Students check a quadcopter's arms for cracks after hard landings. A cover lies over the four arms near the hub and also widens the bed for the battery, so it must be possible to see through it.

Heights are from the cover's underside, positions from the hub's centre:
- The arms are 10 mm wide and run along X and Y. Their tops lie 0.15 mm below the cover, which rests on 15 mm wide tape at the outer bushes and on a metal boss at the centre.
- Eight metal bushes pass through it, at 15 mm on every arm, 62.5 mm on the X arms and 56 mm on the Y arms. Each has a 5.5 mm shank and a 7 mm flange, whose underside is at 2.4 mm.
- The bushes take the screws' pull. The cover must not.
- A metal plate above the hub has its underside at 3.4 mm.
- The battery, 136 x 45 mm, lies on foam along X. Battery and load press with 21 N at most.
- The motor mounts begin 163 mm out.
- Yearly need: two.

Acrylic is clear and cheap, but it cracks at sharp corners and under tight screws. The shape has to spare it both.

I rout one cross from 3 mm extruded sheet, 185 mm along X and 142 mm along Y, with legs 30 mm wide. The X legs reach past both ends of the battery. Each leg overhangs its arm by 10 mm a side. Once the sheet has bent the 0.15 mm down to the arm, 21 N along one edge over 136 mm adds only 1 MPa across the leg. The inner corners have a 2 mm radius.

The eight holes are 5.7 mm, which leaves the 5.5 mm shanks 0.1 mm of play all round. Around each is a 7.4 mm seat for the flange. Sheet thickness varies, so the seats are cut to leave 2.4 mm above the underside, whatever the sheet measures. The flange then holds the cross down without squeezing it. A sheet up to 3.3 mm thick still clears the plate above.

CAD program (CadQuery, mm):

```python
"""Clear cross."""

import cadquery as cq

PLATE_CORNER = 1
HUB_HOLE_R = 15
CROSS_X = 185
CROSS_Y = 142
CROSS_W = 30
CROSS_T = 3
CROSS_ROOT = 2  # radius that keeps the acrylic from cracking at the inner corners
ROLL_HOLE_R = 62.5
PITCH_HOLE_R = 56
BUSH_D = 5.5
FLANGE_D = 7
BUSH_HOLE, SEAT_D = BUSH_D + 0.2, FLANGE_D + 0.4
SEAT_T = 2.4  # acrylic left under a flange, measured from the underside whatever the sheet's thickness


def four_holes(along_x, along_y):
    return [(along_x, 0), (0, along_y), (-along_x, 0), (0, -along_y)]


HUB_HOLES = four_holes(HUB_HOLE_R, HUB_HOLE_R)
CROSS_HOLES = four_holes(ROLL_HOLE_R, PITCH_HOLE_R)


def rounded_bar(x, y):
    return cq.Workplane("XY").rect(x, y).extrude(CROSS_T).edges("|Z").fillet(PLATE_CORNER)


cross = (
    rounded_bar(CROSS_X, CROSS_W)
    .union(rounded_bar(CROSS_W, CROSS_Y))
    .edges("|Z")
    .edges(
        cq.selectors.BoxSelector(
            (-CROSS_W / 2 - 1, -CROSS_W / 2 - 1, -1),
            (CROSS_W / 2 + 1, CROSS_W / 2 + 1, CROSS_T + 1),
        )
    )
    .fillet(CROSS_ROOT)
    .faces(">Z")
    .workplane(origin=(0, 0, CROSS_T))
    .pushPoints(HUB_HOLES + CROSS_HOLES)
    .cboreHole(BUSH_HOLE, SEAT_D, CROSS_T - SEAT_T)
)

result = cross
```
